- Lower half of a mini quadcopter's frame: carries motors, boards and landings. 100,000 a year.
- Datum (mm): floor z 0; x, y from the middle of the rotors; nose −y.
- Motors at (±51,±37.25): Ø13 base on z 15.5, three M1.4 holes on Ø6.6, three Ø0.85 leads to the waist; shaft's end and its Ø2.6 clip reach 0.8 below the base; Ø14 bell turns above z 18.1.
- Propeller tips: radius 31.4, lowest z 31.
- Upper frame: lands on z 28.5, ducts Ø76; lip Ø66 reaches down to z 33.
- Light rings and belly: against z 27.5; the rings' leads, with plugs 5.6 × 2.8, come up at (±30,0).
- Ø1.4 screws from below: (±25.2,±63.1), (±86.1,±24.5), (±72.5,±67.9), (±19.7,±56), (±21,±15); (±56,0) holds the light rings.
- Guards: Ø3 posts at (±60,0); hooks 8° and 110° from outboard.
- Boards: z 30.8 at (±11.3,−24), (±11.3,35.5); z 31 at (±11,−64.5).
- Cover's Ø1.7 screws: (±8.8,48.5), z 36; (±12.5,−41.5), z 40.
- Battery: top z 25.7; plug y −6, z 17–21.
- Camera pivots: Ø3.6, y −67.5, z 19.
- Load: 20 N upward under one motor.

The 20 N landing decides the shape. I stand a leg under each motor's axis so that three struts share the load, 6.7 N each. A plain strut is 3.8 mm deep measured upright, 3.46 mm square to its slope, and about 1.33 mm wide. Held at both ends over 24.4 mm it sees 81 N mm, or 31 MPa, which ABS carries, as it yields near 40 MPa. The struts widen where they enter the duct wall, and fins tie the leg to the seat.

The struts slope upward from the seat and pass 2.2 mm under the blade tips.

The third strut is a channel 2.8 mm wide for the motor leads. Two tongues reach 1.9 mm across it from opposite sides and leave 0.9 mm, just enough to press a 0.85 mm lead past. A window above each tongue lets the mould form it without a slide.

A 1 mm plate joins the four ducts and carries the board posts, the cover's screw towers, the battery's roof rails, a fork for its plug and two prongs that close the camera's bearings. Injection moulding makes all this in one piece.

CAD program (FreeCAD, mm):

```python
"""Lower frame."""

import math
import FreeCAD as App
import Part
from FreeCAD import Vector

WALL = 1.0
DRAFT, LEAST_DRAFT, UNDRAFTED = 1.0, 0.7, 3  # outer walls; ribs and core pins; the height that needs none
FIT = 0.1  # play a side between mouldings
PILOT_D = 1.1
CLEAR_D = 1.6
BOSS_D = 3.2
LEAD_IN = 0.2
UNDER_Z = 27.5
DECK_Z = 35
COVER_Z = 43
HUMP_Z = 47
SPLIT_Z = UNDER_Z + WALL  # the two frames meet here
ROTOR_X, ROTOR_Y = 51, 37.25
DUCT_R = 38
LIP_DEPTH = 2
BORE_R, BORE_WALL = 33.85, 1.1  # the lower frame's ring stands under the lip, between the upper frame's bosses
WAIST_R = 2
RING_SCREW_R = 36.5
RING_SCREW_ANGLE, EAR_ANGLE = 135, 149
RIM_SCREW_R, RIM_SCREW_ANGLES = 37.4, (-20, 55)  # their bosses stand outside the light strip, under the guard's rim
WAIST_SCREW = (21, 15)
HULL_X = 17.9
TAIL_Y, TAIL_CORNER, TAIL_SHOULDER_Y = 66, (14.9, 65.1), 60
NOSE_Y, NOSE_CORNER, NOSE_SHOULDER_Y, NOSE_BULGE = -78.8, (12.2, -77.7), -67, (15.6, -72.6)
TOWERS = [((8.8, 48.5), COVER_Z - 7), ((12.5, -41.5), HUMP_Z - 7)]  # place and seat of the cover's screws
TOWER_D, TOWER_BORE, TOWER_TOP, TOWER_CUP = 5.9, 3.6, 1.2, 0.8
COVER_CLEAR_D = 2
COVER_BOSS_D = 3.6
RIM_R = 39.1
HOOK_ANGLES, HOOK_WINDOW = (8, 110), 11
HOOK_BARB = 0.7
GUARD_SCREW_X = 60
SEAT_Z, SEAT_T, SEAT_R, SEAT_RIM_Z, SEAT_HOLE_D = 15.5, 1.2, 8, 17.4, 3.2
STRUT_ANGLES, STRUT_W, STRUT_H, STRUT_ROOT_Z, STRUT_TOP_Z = (0, 120), 1.4, 3.8, 18.2, 30
STRUT_KNEE_R, STRUT_ROOT_R, STRUT_FLARE = 32.4, 34.2, 1.2  # the struts keep their depth up to the duct, and flare into its wall
ARM_ANGLE, ARM_H = 240, 3.2
ARM_W, CHANNEL_W = 4.7, 2.8
ROOT_W, ROOT_R, SLOT_FROM, SLOT_TO = 5.7, 11.5, 4.5, 10.3
CLIPS, CLIP_WINDOW, CLIP_L, CLIP_REACH = ((14.3, 1), (28, -1)), 4, 2, 1.9  # radius and side of each wire clip
WIRE_HOLE, WIRE_HOLE_W, WIRE_HOLE_L = (30, 0), 6.5, 8.5
LEG_TOP_D, LEG_FOOT_D, CLIP_ROOM = 3.8, 2.8, 1  # the leg stands under the motor's axis, so that all three struts share a landing
FIN_T, FIN_DRAFT, FIN_KNEE, FIN_R = 0.9, 0.6, (5.5, 9.5), 20
MOTOR_SCREW_R = 3.3
LIGHT_SCREW_X = 56
LIGHT_BOSS_Z = 33
BOARD_R = 2
FLIGHT_Z = 30.8
FLIGHT_SCREWS = [(11.3, -24), (11.3, 35.5)]
SENSOR_Z = 31
SENSOR_SCREW = (11, -64.5)
PLATE_WINDOWS = [(-19, 17, 20), (12, 17, 22), (37, 14, 16), (-42, 14, 16)]  # centre, width, length
NOTCH_X = 6.7
TILT_Y = -67.5
TILT_Z = 19
PIVOT_D = 3.6
PACK_Y0 = -4
PACK_SEAM_Z = 17
PACK_Z1 = 25.7
PLUG_W = 9
PLUG_H = 4
KEY_W = 1.4
BULKHEAD_Y = -6
BAY_PLAY = 0.3
RAIL_X = 12
RAMP_ANGLE = 22
PLUG_Z = PACK_SEAM_Z + PLUG_H / 2
ORIGIN, X_AXIS, Y_AXIS, Z_AXIS = Vector(0, 0, 0), Vector(1, 0, 0), Vector(0, 1, 0), Vector(0, 0, 1)


def lean(height, angle=DRAFT):
    """How far a drafted wall steps back over its height."""
    return abs(height) * math.tan(math.radians(angle))


def polar(r, angle, centre=(0, 0)):
    return centre[0] + r * math.cos(math.radians(angle)), centre[1] + r * math.sin(math.radians(angle))


def both(x, y):
    return [(x, y), (-x, y)]


def four(x, y):
    return [(x, y), (-x, y), (-x, -y), (x, -y)]


ROTOR = (ROTOR_X, ROTOR_Y)
ROTORS = four(*ROTOR)
RING_SCREW = polar(RING_SCREW_R, RING_SCREW_ANGLE, ROTOR)
EAR_SCREW = polar(RING_SCREW_R, EAR_ANGLE, ROTOR)
RIM_SCREW_PLACES = [polar(RIM_SCREW_R, angle, ROTOR) for angle in RIM_SCREW_ANGLES]
RIM_SCREWS = [p for place in RIM_SCREW_PLACES for p in four(*place)]
RING_SCREWS = four(*RING_SCREW) + RIM_SCREWS
BELLY_SCREWS = four(*EAR_SCREW) + four(*WAIST_SCREW)
FLIGHT_POSTS = [p for place in FLIGHT_SCREWS for p in both(*place)]
STRUT_SLOPE = (STRUT_TOP_Z - STRUT_ROOT_Z) / (BORE_R - SEAT_R)


def polygon(points):
    """A closed wire through the points."""
    points = [Vector(*p) for p in points]
    return Part.makePolygon(points + points[:1])


def turned(shape, angle):
    return shape.rotated(ORIGIN, Z_AXIS, angle)


def posts(points, root_z, tip_z, d):
    """Drafted round posts, d across at their tips."""
    direction = Vector(0, 0, tip_z - root_z)
    return [Part.makeCone(d / 2 + lean(tip_z - root_z), d / 2, abs(tip_z - root_z), Vector(x, y, root_z), direction)
            for x, y in points]


def pins(points, mouth_z, end_z, d, lead_in=0.0, draft=0.0):
    """Round pins and plain holes, with a chamfer at the mouth."""
    depth = abs(end_z - mouth_z)
    direction = Vector(0, 0, end_z - mouth_z)
    solids = []
    for x, y in points:
        mouth = Vector(x, y, mouth_z)
        if draft:
            step = lean(depth / 2, draft)
            solids.append(Part.makeCone(d / 2 + step, d / 2 - step, depth, mouth, direction))
        else:
            solids.append(Part.makeCylinder(d / 2, depth, mouth, direction))
        if lead_in:
            solids.append(Part.makeCone(d / 2 + lead_in, d / 2, lead_in, mouth, direction))
    return solids


def pilots(points, mouth_z, end_z, d=PILOT_D):
    """Cored holes for screws and shafts; the deep ones have draft."""
    return pins(points, mouth_z, end_z, d, LEAD_IN, LEAST_DRAFT if abs(end_z - mouth_z) > UNDRAFTED else 0)


def ribs(points, root_z, tip_z, width, length, draft=LEAST_DRAFT):
    """Drafted ribs, width by length at their tips."""
    grow = 2 * lean(tip_z - root_z, draft)
    solids = []
    for x, y in points:
        wires = []
        for z, more in ((root_z, grow), (tip_z, 0)):
            w, l = (width + more) / 2, (length + more) / 2
            wires.append(polygon([(x - w, y - l, z), (x + w, y - l, z), (x + w, y + l, z), (x - w, y + l, z)]))
        solids.append(Part.makeLoft(wires, True, True))
    return solids


def rails(y1, root_z, tip_z):
    """Two rails of the battery bay, which run out in a ramp at y1."""
    ramp = abs(tip_z - root_z) / math.tan(math.radians(RAMP_ANGLE))
    section = [(PACK_Y0, root_z), (y1, root_z), (y1 - ramp, tip_z), (PACK_Y0, tip_z)]
    return [Part.Face(polygon([(x - WALL / 2, y, z) for y, z in section])).extrude(Vector(WALL, 0, 0))
            for x in (RAIL_X, -RAIL_X)]


def ring(section, start=0, end=360):
    """A section of (radius, z) corners, turned about z."""
    face = Part.Face(polygon([(r, 0, z) for r, z in section]))
    return turned(face.revolve(ORIGIN, Z_AXIS, end - start), start)


def band(r0, r1, z0, z1, start=0, end=360):
    return ring([(r0, z0), (r1, z0), (r1, z1), (r0, z1)], start, end)


def at_ducts(shape):
    """What is drawn about the rear left rotor's axis, at all four ducts."""
    rear = Part.Compound([shape.translated(Vector(ROTOR_X, ROTOR_Y, 0))])
    front = Part.Compound([rear.mirror(ORIGIN, Y_AXIS)])
    return [rear, front, rear.mirror(ORIGIN, X_AXIS), front.mirror(ORIGIN, X_AXIS)]


def frame_outline():
    """Ducts, waist and fuselage seen from above."""
    notch_x = ROTOR_X + math.sqrt((DUCT_R + WAIST_R) ** 2 - ROTOR_Y**2)
    duct_y = ROTOR_Y + math.sqrt(DUCT_R**2 - (ROTOR_X - HULL_X) ** 2)  # the ducts meet the fuselage here
    waist_x, waist_y = polar(DUCT_R, math.degrees(math.atan2(-ROTOR_Y, notch_x - ROTOR_X)), ROTOR)
    half = [
        (TAIL_CORNER, (HULL_X, TAIL_SHOULDER_Y)),
        ((HULL_X, TAIL_SHOULDER_Y), (HULL_X, duct_y)),
        ((HULL_X, duct_y), (ROTOR_X + DUCT_R, ROTOR_Y), (waist_x, waist_y)),
        ((waist_x, waist_y), (notch_x - WAIST_R, 0), (waist_x, -waist_y)),
        ((waist_x, -waist_y), (ROTOR_X + DUCT_R, -ROTOR_Y), (HULL_X, -duct_y)),
        ((HULL_X, -duct_y), (HULL_X, NOSE_SHOULDER_Y)),
        ((HULL_X, NOSE_SHOULDER_Y), NOSE_BULGE, NOSE_CORNER),
    ]
    lines = [(TAIL_CORNER, (0, TAIL_Y), both(*TAIL_CORNER)[1])]
    lines += [[both(*p)[1] for p in line] for line in half]
    lines += [(both(*NOSE_CORNER)[1], (0, NOSE_Y), NOSE_CORNER)]
    lines += [line[::-1] for line in half[::-1]]
    edges = []
    for line in lines:
        points = [Vector(x, y, UNDER_Z) for x, y in line]
        curve = Part.Arc(*points) if len(points) == 3 else Part.LineSegment(*points)
        edges.append(curve.toShape())
    return Part.Face(Part.Wire(edges))


def plate_window(x, y, width, length, r):
    """A window through the plate, with round corners."""
    box = Part.makeBox(width, length, WALL, Vector(x - width / 2, y - length / 2, UNDER_Z))
    return box.makeFillet(r, [e for e in box.Edges if e.BoundBox.ZLength > WALL / 2])


def strut_top(r):
    return STRUT_ROOT_Z + (r - SEAT_R) * STRUT_SLOPE


def strut_section(r, z0, z1, width, side=0.0, draft=0.0):
    """A section across a strut at radius r, width across at its bottom."""
    w0 = width / 2
    w1 = w0 - lean(z1 - z0, draft)
    return polygon([(r, side - w0, z0), (r, side + w0, z0), (r, side + w1, z1), (r, side - w1, z1)])


def along_arm(r0, r1, width, top, bottom, side=0.0, draft=0.0):
    """A bar along the broad strut, from radius r0 to r1; top and bottom are depths under the strut's back."""
    section = strut_section(r0, strut_top(r0) - bottom, strut_top(r0) - top, width, side, draft)
    return Part.Face(section).extrude(Vector(r1 - r0, 0, STRUT_SLOPE * (r1 - r0)))


def arm_channel():
    """The way of the motor leads under the broad strut and through the duct's wall."""
    return along_arm(SEAT_R - WALL, BORE_R + BORE_WALL + FIT, CHANNEL_W, WALL, ARM_H + WALL)


def leg_fin(edge):
    """A drafted fin that rises from the foot along its edge of (radius, z) corners, up to the seat's floor."""
    section = [(0, WALL), (LEG_FOOT_D / 2 - FIT, WALL), *edge, (0, SEAT_Z - WALL / 2)]
    fin = Part.Face(polygon([(r, -STRUT_W, z) for r, z in section])).extrude(Vector(0, 2 * STRUT_W, 0))
    return fin.common(ribs([(0, 0)], strut_top(FIN_R), 0, 4 * FIN_R, FIN_T, FIN_DRAFT)[0])


def motor_pod():
    """Duct wall, motor seat, three struts and leg, about the rotor's axis."""
    wall_top, floor_z = DECK_Z - LIP_DEPTH - 2 * FIT, SEAT_Z - SEAT_T
    step = lean(wall_top - SPLIT_Z)
    knee_z, flare_r = strut_top(STRUT_KNEE_R) - STRUT_H, STRUT_KNEE_R + STRUT_FLARE / 2
    sections = [(SEAT_R - WALL / 2, strut_top(SEAT_R) - STRUT_H, STRUT_W), (STRUT_KNEE_R, knee_z, STRUT_W),
                (flare_r, knee_z + STRUT_FLARE / 2, STRUT_W + STRUT_FLARE / 2), (STRUT_ROOT_R, UNDER_Z, STRUT_W + 2 * STRUT_FLARE)]
    strut = Part.makeLoft([strut_section(r, bottom, strut_top(r), width, draft=DRAFT) for r, bottom, width in sections], True, True)
    arm = along_arm(SEAT_R - 0.7 * WALL, BORE_R + WALL / 2, ARM_W, 0, ARM_H, draft=DRAFT)
    arm = arm.fuse(along_arm(SEAT_R - 0.7 * WALL, ROOT_R, ROOT_W, 0, ARM_H, draft=DRAFT)).removeSplitter()
    pod = ring([(BORE_R, UNDER_Z), (BORE_R + BORE_WALL, UNDER_Z), (BORE_R + BORE_WALL, SPLIT_Z), (BORE_R + BORE_WALL - step, wall_top), (BORE_R + lean(wall_top - UNDER_Z), wall_top)])
    pod = pod.multiFuse(posts([(0, 0)], SEAT_Z - SEAT_T, SEAT_RIM_Z, 2 * SEAT_R)
                        + [turned(strut, angle) for angle in STRUT_ANGLES]
                        + [turned(arm, ARM_ANGLE)])
    pod = pod.cut(pins([(0, 0)], SEAT_Z, UNDER_Z, 2 * (SEAT_R - WALL)))
    # leg, with a fin under each strut; the one under the broad strut ends at the leads' slot
    leg = Part.makeCone(LEG_FOOT_D / 2, LEG_TOP_D / 2, floor_z)
    fin = leg_fin([FIN_KNEE, (FIN_R, strut_top(FIN_R) - STRUT_H + 2 * FIT), (SEAT_R - WALL / 2, SEAT_Z - WALL / 2)])
    short_fin = leg_fin([(SLOT_FROM - FIT, floor_z)])
    pod = pod.multiFuse([leg] + [turned(fin, angle) for angle in STRUT_ANGLES] + [turned(short_fin, ARM_ANGLE)])
    # motor screws and room for the shaft's clip
    pod = pod.cut(pins([(0, 0)], SEAT_Z, SEAT_Z - CLIP_ROOM, SEAT_HOLE_D))
    pod = pod.cut(pins([polar(MOTOR_SCREW_R, ARM_ANGLE + 60 + 120 * k) for k in range(3)], SEAT_Z, SEAT_Z - SEAT_T, CLEAR_D))
    return pod.removeSplitter()


def lead_way():
    """Slot at the seat, channel and clip windows of the broad strut, less the clips."""
    slot = Part.makeBox(SLOT_TO - SLOT_FROM, CHANNEL_W, UNDER_Z - SEAT_Z,
                        Vector(SLOT_FROM, -CHANNEL_W / 2, SEAT_Z - SEAT_T - WALL))
    outlet = Part.makeBox(4 * WALL, CHANNEL_W, 2 * WALL,
                          Vector(BORE_R + BORE_WALL + FIT, -CHANNEL_W / 2, UNDER_Z - WALL))
    way = arm_channel().multiFuse([slot, outlet])
    for r, side in CLIPS:
        way = way.fuse(along_arm(r - CLIP_WINDOW / 2, r + CLIP_WINDOW / 2, CHANNEL_W, -WALL, WALL))
        way = way.cut(along_arm(r - CLIP_L / 2, r + CLIP_L / 2, CLIP_REACH, ARM_H - WALL, ARM_H, side * (CHANNEL_W - CLIP_REACH) / 2))
    return turned(way.removeSplitter(), ARM_ANGLE)


def make_lower_frame():
    bay_roof, pivot_r = PACK_Z1 + BAY_PLAY, PIVOT_D / 2 + 2 * FIT
    frame = frame_outline().extrude(Vector(0, 0, WALL))
    # the ducts' bores stop at the fuselage
    fuselage = Part.makeBox(2 * HULL_X, 4 * ROTOR_Y, 3 * WALL, Vector(-HULL_X, -2 * ROTOR_Y, UNDER_Z - WALL))
    frame = frame.cut([bore.cut(fuselage) for bore in pins(ROTORS, UNDER_Z, SPLIT_Z, 2 * BORE_R + WALL)])
    frame = frame.multiFuse(pins(RIM_SCREWS, UNDER_Z, SPLIT_Z, BOSS_D))
    frame = frame.cut([plate_window(0, y, width, length, BOARD_R) for y, width, length in PLATE_WINDOWS]
                      + [plate_window(x, y, WIRE_HOLE_W, WIRE_HOLE_L, WALL) for x, y in both(*WIRE_HOLE)])
    frame = frame.removeSplitter()
    frame = frame.multiFuse(at_ducts(motor_pod())).removeSplitter()
    frame = frame.cut(at_ducts(lead_way()))
    for angle in HOOK_ANGLES:  # notches for the guards' hooks
        frame = frame.cut(at_ducts(band(DUCT_R - HOOK_BARB - 2 * FIT, RIM_R, UNDER_Z, SPLIT_Z, angle - HOOK_WINDOW / 2, angle + HOOK_WINDOW / 2)))
    # towers for the cover's screws
    for place, seat_z in TOWERS:
        frame = frame.multiFuse(posts(both(*place), SPLIT_Z, seat_z + TOWER_CUP, TOWER_D))
        frame = frame.cut(pins(both(*place), seat_z + TOWER_CUP, seat_z, COVER_BOSS_D + 4 * FIT, LEAD_IN))
        frame = frame.cut(pins(both(*place), seat_z, seat_z - TOWER_TOP, COVER_CLEAR_D))
        frame = frame.cut(posts(both(*place), UNDER_Z, seat_z - TOWER_TOP, TOWER_BORE))
    # bosses of the flight and sensor boards, and of the screws that hold the light rings until the frames are closed
    for places, top in ((FLIGHT_POSTS, FLIGHT_Z), (both(*SENSOR_SCREW), SENSOR_Z), (both(LIGHT_SCREW_X, 0), LIGHT_BOSS_Z)):
        frame = frame.multiFuse(posts(places, SPLIT_Z, top, BOSS_D))
        frame = frame.cut(pilots(places, top, UNDER_Z))
    frame = frame.cut(pins(RING_SCREWS + BELLY_SCREWS, UNDER_Z, SPLIT_Z, CLEAR_D))
    frame = frame.cut(pins(both(GUARD_SCREW_X, 0), UNDER_Z, SPLIT_Z, BOSS_D))
    # roof rails of the battery bay, and the fork that holds the battery plug
    frame = frame.multiFuse(rails(TAIL_CORNER[1] - WALL, UNDER_Z, bay_roof))
    frame = frame.multiFuse(ribs([(0, BULKHEAD_Y)], UNDER_Z, PACK_SEAM_Z, PLUG_W + 6 * WALL, WALL))
    frame = frame.multiFuse(ribs(both(PLUG_W / 2 + 2.5 * WALL, BULKHEAD_Y - WALL), UNDER_Z, PACK_SEAM_Z, WALL, 3 * WALL))
    frame = frame.cut(ribs([(0, BULKHEAD_Y)], PACK_SEAM_Z, PACK_SEAM_Z + PLUG_H + 2 * FIT, PLUG_W + 3 * FIT, 2 * WALL))
    frame = frame.cut(ribs([(0, BULKHEAD_Y)], PLUG_Z, PACK_SEAM_Z + PLUG_H + WALL + 2 * FIT, KEY_W + 4 * FIT, 2 * WALL))  # for the plug's key
    # prongs that close the camera's saddles
    frame = frame.multiFuse(ribs(both(NOTCH_X + 0.7 * WALL, TILT_Y), UNDER_Z, TILT_Z + pivot_r, WALL, PIVOT_D))
    return frame.removeSplitter()


result = make_lower_frame()
Part.show(result)
```
